A 1 kW servo motor is bolted to its machine by this part, which also holds the front bearing; 20,000 are needed a year. From the mounting face, z rearward, the machine asks for a 130 mm square flange, a 110 h7 spigot 3 mm high and four 9 mm holes at 45 degrees on a 145 mm circle; the 28 x 68 x 18 bearing starts at z = 7.5 and brings 1,930 N radially and 490 N of thrust either way, held from the front by a cover whose rim, 89.7 mm across, ends at z = 5.5 and has four M3 screws at 45 degrees on 76 mm. The motor's frame begins at z = 18 with a 120 mm bore 5.5 deep to be sealed, M5 threads at 30, 120, 210 and 300 degrees and a 5 mm dowel, 4.5 mm proud, at 60, all on 136 mm; windings fill radii 40 to 55 from z = 20, and the rotor starts at z = 29.

Bearing load and motor torque both pass through this part into the machine, so it needs a stiff hub joined to a flat flange. A380 is pressure die-cast, which gives ribs and pockets at no extra cutting. Eight ribs, 3 to 3.7 mm thick, tie the hub to the outer ring and stop at z = 14.5, clear of the windings.

Mounting face, spigot and the 68 mm seat are turned in one chucking, so the shaft runs true to the machine. A lip of 60 mm bore and 2.5 mm thickness takes inward thrust. The cover's seat is cut at z = 5.7, which leaves it 0.2 mm of air, so its screws clamp the bearing and not the casting.

The M5 heads sit in notches 9 mm deep. Head and spring washer take 6.6 mm, so they end 2.4 mm behind the mounting face. Behind the 12 mm flange the corners are pocketed to 7 mm, with full-height bosses round the bolts. The register carries a groove for 1.5 mm cord.

The model, in build123d:

```python
"""Front shield."""

from functools import cache
from math import cos, radians, sin, tan
from build123d import *

FLANGE, FLANGE_T, FLANGE_CORNER_D, FLANGE_BLEND, FLANGE_DRAFT, FLANGE_EDGE = 130, 12, 164, 8, 3, 0.6
MOUNT_PCD, MOUNT_D = 145, 9
SPIGOT_D, SPIGOT_H, SPIGOT_BORE = 110, 3, 90
STOCK, LEAD_IN, CAST_DRAFT, CAST_FILLET = 0.5, 0.5, 1.5, 1.5
CORE_DRAFT = 3
SIDE_W, CROWN, EAR_R, CHANNEL_R = 84, 1.7, 2, 12
FRAME_Z = 18
TIE_PCD, FRONT_TIE_ANGLE, TIE_CLEAR = 136, 30, 5.5
NOTCH_W, NOTCH_DEPTH, COLLAR_STEP = 12.8, 9, 0.7
FRONT_DOWEL_CORE_D = 5.8
FRONT_DOWEL_CORE_L = 14.5
TIE_CORE_D = 5.1
MOUNT_CORE_D = 8.7
FRONT_DOWEL_ANGLE = 60
LAND_WALL = 2.4
LAND_CORNER = 1.3
LAND_FILLET = 0.6
FRONT_POCKET, FRONT_SLOT = (61.2, 17, 39.6, 14), (61.2, 17, 25.5, 12)
COLLAR_CHANNEL_R, EAR_RIM, EAR_LEDGE, EAR_BOSS_D, EAR_FLOOR = 10, 3.2, 0.2, 13, 7
RELIEF_PCD, RELIEF_ANGLE, RELIEF_D, RELIEF_L = 126, 36.5, 3.6, 10.5  # a cast hole beside each front screw and the dowel
FRONT_BORE = 120
REGISTER_L, REGISTER_WALL = 5.5, 2.8
REGISTER_PLAY = 0.02
SEAL_AT = 2
SEAL_W = 2
SEAL_DEPTH = 1.2
COVER_Z = -2.5
COVER_T = 8
COVER_PCD = 76
COVER_GAP = 0.2  # the cover stands off the shield, so that its screws clamp the bearing whatever its width
COVER_SEAT_Z = COVER_Z + COVER_T + COVER_GAP
B6328 = (28, 68, 18, 41.5)
FRONT_BEARING_Z = 7.5
FRONT_LIP_Z, FRONT_LIP_T, FRONT_LIP_D = FRONT_BEARING_Z + B6328[2], 2.5, 60
HUB_WALL, WEB_T, RIB_T, RIB_TOP, BOSS_D, BOSS_TOP, FRONT_RIB_ANGLE = 3.8, 3.8, 3, 14.5, 8, 17, 22.5
M3_THREAD = 7.2
M3_DRILL = 8.7
POWER_DROP = 11.5
FOOT_W = 57.6
UP = (Align.CENTER, Align.CENTER, Align.MIN)
DOWN = (Align.CENTER, Align.CENTER, Align.MAX)
OUTWARD = (Align.MIN, Align.CENTER)


def polar(radius, angle):
    return radius * cos(radians(angle)), radius * sin(radians(angle))


def circle_of(pcd, count, first):
    return [polar(pcd / 2, first + k * 360 / count) for k in range(count)]


def lean(height, draft=CAST_DRAFT):
    return height * tan(radians(draft))


def outline(corners, plane=Plane.XY):
    """A closed sketch through corners (x, y) or (x, y, radius)."""
    with BuildSketch(plane) as sketch:
        with BuildLine():
            Polyline([c[:2] for c in corners], close=True)
        make_face()
        for corner in corners:
            if len(corner) == 3:
                fillet(sketch.vertices().sort_by_distance((*corner[:2], 0))[0], corner[2])
    return sketch.sketch


def section(corners):
    """Half a section through the axis, corners (r, z), for revolve."""
    return outline(corners, Plane.XZ)


def drafted(sketch, root, tip, draft):
    """The sketch, laid at z = root and extruded to z = tip, narrowing by the draft."""
    with BuildPart() as part:
        for face in sketch.faces():
            extrude(face if face.normal_at().Z > 0 else -face, amount=abs(tip - root), taper=draft)
        if tip < root:
            mirror(about=Plane.XY, mode=Mode.REPLACE)
    return Pos(0, 0, root) * part.part


def rounded(shape, end, radius):
    """The shape with the edges of its lowest (end = 0) or highest (end = -1) face rounded."""
    with BuildPart() as part:
        add(shape)
        fillet(part.edges().group_by(Axis.Z)[end], radius)
    return part.part


def bars(radius, length, width, count, first=0, corner=0):
    """A sketch of radial bars that start at that radius."""
    with BuildSketch() as sketch:
        with PolarLocations(radius, count, first):
            RectangleRounded(length, width, corner, align=OUTWARD) if corner else Rectangle(length, width, align=OUTWARD)
    return sketch.sketch


def tongues(radius, length, width, count, first=0):
    """A sketch of radial slots; one round end lies on that radius, the other length further out."""
    with BuildSketch() as sketch:
        with PolarLocations(radius + length / 2, count, first):
            SlotCenterToCenter(abs(length), width)
    return sketch.sketch


def bored(d, depth, point=140):
    """The room of a drilled hole that runs from the origin toward -z."""
    with BuildPart() as hole:
        revolve(section([(0, 0), (d / 2, 0), (d / 2, -depth), (0, -depth - d / 2 / tan(radians(point / 2)))]), Axis.Z)
    return hole.part


TAP_DRILL = {2.5: 2.05, 3: 2.5, 4: 3.3, 5: 4.2, 8: 6.8}


def tapped(d, thread, depth):
    """The room of a blind tapped hole that runs from the origin toward -z."""
    with BuildPart() as hole:
        add(bored(TAP_DRILL[d], depth))
        Cylinder(d / 2, thread, align=DOWN)
    return hole.part


def cored(d, depth, draft=CORE_DRAFT):
    """The room of a cast hole that runs from the origin toward -z."""
    with BuildPart() as hole:
        Cone(d / 2 - lean(depth, draft), d / 2, depth, align=DOWN)
    return hole.part


def from_front(z):
    """The plane at z for holes that are drilled toward +z."""
    return Location((0, 0, z), (0, 180, 0))


def holes_from_front(points, z):
    return [Pos(x, y) * from_front(z) for x, y in points]


def holes_from_back(points, z):
    return [Pos(x, y, z) for x, y in points]


def body_outline(half, pad=0, channel=CHANNEL_R):
    """The shields' outline: crowned sides and corner channels; pad: how far a flat for the terminal box stands out on +x."""
    w = SIDE_W / 2
    with BuildSketch() as sketch:
        with BuildLine():
            for turn in (0, 90, 180, 270):
                spot = lambda x, y: Vector(x, y).rotate(Axis.Z, turn)
                ThreePointArc(spot(half - CROWN, -w), spot(half, 0), spot(half - CROWN, w))
                Polyline(spot(half - CROWN, w), spot(w, w), spot(w, half - CROWN))
        make_face()
        if pad:
            with BuildLine():
                Polyline((w, w), (half + pad, w), (half + pad, POWER_DROP - FOOT_W / 2), (w, POWER_DROP - FOOT_W / 2 - (half + pad - w)), close=True)
            make_face()
        fillet([v for v in sketch.vertices() if max(abs(v.X), abs(v.Y)) < w + 1], channel)
        fillet([v for v in sketch.vertices() if abs(min(abs(v.X), abs(v.Y)) - w) < 0.01 and max(abs(v.X), abs(v.Y)) > half - 2 * CROWN], EAR_R)
    return sketch.sketch


def register_corners(bore, z, way):
    """The turned profile of a register with its O-ring groove, from its root at z to its tip."""
    r, floor = (bore - REGISTER_PLAY) / 2, bore / 2 - SEAL_DEPTH
    steps = [(r, 0), (r, SEAL_AT), (floor, SEAL_AT), (floor, SEAL_AT + SEAL_W), (r, SEAL_AT + SEAL_W), (r, REGISTER_L - LEAD_IN), (r - LEAD_IN, REGISTER_L)]
    return [(radius, z + way * along) for radius, along in steps]


FRONT_TIES = circle_of(TIE_PCD, 4, FRONT_TIE_ANGLE)
MOUNT_HOLES = circle_of(MOUNT_PCD, 4, 45)
COVER_SCREWS = circle_of(COVER_PCD, 4, 45)
FRONT_DOWEL = polar(TIE_PCD / 2, FRONT_DOWEL_ANGLE)
CLEAR_R = FLANGE_CORNER_D / 2 + 2


def pocket(plan, depth, angle):
    """The room of a blind cast pocket that runs from z = 0 toward -z."""
    with BuildPart() as room:
        extrude(plan, amount=depth, dir=(0, 0, -1))
        draft(room.faces() - room.faces().filter_by(Axis.Z), Plane.XY, -angle)
        fillet(room.edges().group_by(Axis.Z)[0], LAND_FILLET)
    return room.part


def land_core(angle, half, sizes):
    """A pocket that follows the crown in the land at that angle."""
    (radius, start, end, depth), crown = sizes, ((SIDE_W / 2) ** 2 + CROWN ** 2) / 2 / CROWN
    with BuildSketch() as plan:
        with Locations((half - crown, 0)):
            Circle(crown - LAND_WALL)
        with Locations((0, start)):
            Rectangle(FLANGE, end - start, align=Align.MIN, mode=Mode.INTERSECT)
        Circle(radius, mode=Mode.SUBTRACT)
        fillet(plan.vertices(), LAND_CORNER)
    room = pocket(plan.sketch, depth, 2)
    return Rot(0, 0, round(angle / 90) * 90) * (room.mirror(Plane.XZ) if angle % 90 > 45 else room)


def flange_outline(inset=0):
    with BuildSketch() as flange:
        Rectangle(FLANGE - 2 * inset, FLANGE - 2 * inset)
        Circle(FLANGE_CORNER_D / 2 - inset, mode=Mode.INTERSECT)
        fillet(flange.vertices(), FLANGE_BLEND - inset)
    return flange.sketch


def ear_core():
    """The horseshoe pocket behind one corner of the flange; the rim and the bolt's boss keep the full thickness"""
    with BuildSketch() as plan:
        with Locations((SIDE_W / 2 + EAR_LEDGE, SIDE_W / 2 + EAR_LEDGE)):
            RectangleRounded(FLANGE, FLANGE, COLLAR_CHANNEL_R - EAR_LEDGE, align=Align.MIN)
        Rectangle(FLANGE - 2 * EAR_RIM, FLANGE - 2 * EAR_RIM, mode=Mode.INTERSECT)
        Circle(FLANGE_CORNER_D / 2 - EAR_RIM, mode=Mode.INTERSECT)
        add(tongues(MOUNT_PCD / 2, EAR_BOSS_D, EAR_BOSS_D, 1, 45), mode=Mode.SUBTRACT)
        fillet([v for v in plan.vertices() if max(v.X, v.Y) > FLANGE / 2 - 2 * EAR_RIM], LAND_CORNER)
    return Pos(0, 0, FLANGE_T) * pocket(plan.sketch, FLANGE_T - EAR_FLOOR, CORE_DRAFT)


def front_notches():
    """The room of the four U-shaped notches in which the shield screws are sunk."""
    with BuildSketch() as notches:
        with Locations([Pos(x, y) * Rot(0, 0, 90 * k) * Pos(NOTCH_W / 2, 0) for k, (x, y) in enumerate(FRONT_TIES)]):
            SlotCenterToCenter(NOTCH_W, NOTCH_W)
    return rounded(drafted(notches.sketch, -2 * STOCK, NOTCH_DEPTH, 2), -1, CAST_FILLET)


@cache
def front_shield_casting():
    tip, ring = FRAME_Z + REGISTER_L + STOCK, FRONT_BORE / 2 - REGISTER_WALL
    hub, hub_end, collar = B6328[1] / 2 + HUB_WALL, FRONT_LIP_Z + FRONT_LIP_T, FLANGE / 2 - COLLAR_STEP
    web, step, nose, joint = COVER_SEAT_Z + WEB_T, SPIGOT_BORE / 2 + HUB_WALL, -SPIGOT_H - STOCK, FRAME_Z + STOCK
    with BuildPart() as room:  # the ribbed hollow behind the flange
        revolve(section([(hub, hub_end), (hub + lean(hub_end - web), web, 2), (step, web, CAST_FILLET), (step + lean(web, 3), WEB_T, 2),
                         (ring - lean(tip), WEB_T, 2), (ring, tip), (ring, hub_end)]), Axis.Z)
        for plan, top in ((bars(B6328[1] / 2, (FRONT_BORE - B6328[1]) / 2, RIB_T + 1, 8, FRONT_RIB_ANGLE), RIB_TOP), (tongues(COVER_PCD / 2, -BOSS_D, BOSS_D + 1, 4, 45), BOSS_TOP)):
            add(rounded(drafted(plan, 0, top, 2), -1, 1.2), mode=Mode.SUBTRACT)
            fillet(room.edges(Select.NEW), CAST_FILLET)
    with BuildPart() as casting:
        add(drafted(flange_outline(), -STOCK, FLANGE_T, FLANGE_DRAFT))
        add(drafted(body_outline(collar, channel=COLLAR_CHANNEL_R), FLANGE_T, joint, 2))
        spigot, register = SPIGOT_D / 2 + STOCK, FRONT_BORE / 2 + STOCK
        revolve(section([(0, nose), (spigot, nose), (spigot + lean(SPIGOT_H, 3), 0), (register + lean(REGISTER_L, 2), FRAME_Z), (register, tip), (step, tip), (step, hub_end), (0, hub_end)]), Axis.Z)
        add(room.part, mode=Mode.SUBTRACT)
        recess, bore, lip = SPIGOT_BORE / 2 - STOCK, B6328[1] / 2 - STOCK, FRONT_LIP_D / 2
        revolve(section([(0, nose), (recess, nose), (recess - lean(COVER_T, 2.5), COVER_SEAT_Z - STOCK, 0.8), (bore, COVER_SEAT_Z - STOCK),
                         (bore - lean(FRONT_LIP_Z - COVER_SEAT_Z), FRONT_LIP_Z - STOCK, 0.8), (lip, FRONT_LIP_Z - STOCK), (lip + lean(FRONT_LIP_T, 5), hub_end), (0, hub_end)]), Axis.Z, mode=Mode.SUBTRACT)
        add(front_notches(), mode=Mode.SUBTRACT)
        with Locations((0, 0, joint)):
            add([land_core(FRONT_DOWEL_ANGLE + 90 * k, collar, FRONT_POCKET) for k in (1, 2, 3)], mode=Mode.SUBTRACT)
            add([land_core(angle, collar, FRONT_SLOT) for angle in (FRONT_DOWEL_ANGLE, *range(FRONT_TIE_ANGLE, 360, 90))], mode=Mode.SUBTRACT)
        with PolarLocations(0, 4):
            add(ear_core(), mode=Mode.SUBTRACT)
        reliefs = [*circle_of(RELIEF_PCD, 4, RELIEF_ANGLE), polar(RELIEF_PCD / 2, 90 - RELIEF_ANGLE)]
        for d, points, z, depth in ((FRONT_DOWEL_CORE_D, [FRONT_DOWEL], joint, FRONT_DOWEL_CORE_L), (TIE_CORE_D, FRONT_TIES, joint, joint - NOTCH_DEPTH),
                                    (MOUNT_CORE_D, MOUNT_HOLES, FLANGE_T, FLANGE_T + STOCK), (RELIEF_D, reliefs, joint, RELIEF_L)):
            with Locations(holes_from_back(points, z)):
                add(cored(d, depth), mode=Mode.SUBTRACT)
    return casting.part


FRONT_FACE = [(FRONT_LIP_D / 2, FRONT_LIP_Z), (B6328[1] / 2, FRONT_LIP_Z), (B6328[1] / 2, COVER_SEAT_Z + LEAD_IN), (B6328[1] / 2 + LEAD_IN, COVER_SEAT_Z), (SPIGOT_BORE / 2, COVER_SEAT_Z),
              (SPIGOT_BORE / 2, -SPIGOT_H + 0.3), (SPIGOT_BORE / 2 + 0.3, -SPIGOT_H), (SPIGOT_D / 2 - LEAD_IN, -SPIGOT_H), (SPIGOT_D / 2, -SPIGOT_H + LEAD_IN), (SPIGOT_D / 2, 0)]

past = FRONT_LIP_Z + FRONT_LIP_T
with BuildPart() as shield:
    add(front_shield_casting())
    revolve(section([(0, FRONT_LIP_Z), *FRONT_FACE[1:], (CLEAR_R, 0), (CLEAR_R, -2 * SPIGOT_H), (0, -2 * SPIGOT_H)]), Axis.Z, mode=Mode.SUBTRACT)
    inside = FRONT_BORE / 2 - 2 * REGISTER_WALL
    revolve(section([(CLEAR_R, FRAME_Z), *register_corners(FRONT_BORE, FRAME_Z, 1), (inside, FRAME_Z + REGISTER_L), (inside, past), (CLEAR_R, past)]), Axis.Z, mode=Mode.SUBTRACT)
    with BuildPart(mode=Mode.SUBTRACT):  # the chamfer round the mounting face
        Cylinder(CLEAR_R, FLANGE_EDGE + STOCK, align=UP)
        add(drafted(flange_outline(-STOCK), FLANGE_EDGE + STOCK, 0, 45), mode=Mode.SUBTRACT)
    with Locations(MOUNT_HOLES):
        Hole(MOUNT_D / 2)
    with Locations(FRONT_TIES):
        Hole(TIE_CLEAR / 2)
    with Locations(holes_from_front(COVER_SCREWS, COVER_SEAT_Z)):
        add(tapped(3, M3_THREAD, M3_DRILL), mode=Mode.SUBTRACT)

result = shield.part
```
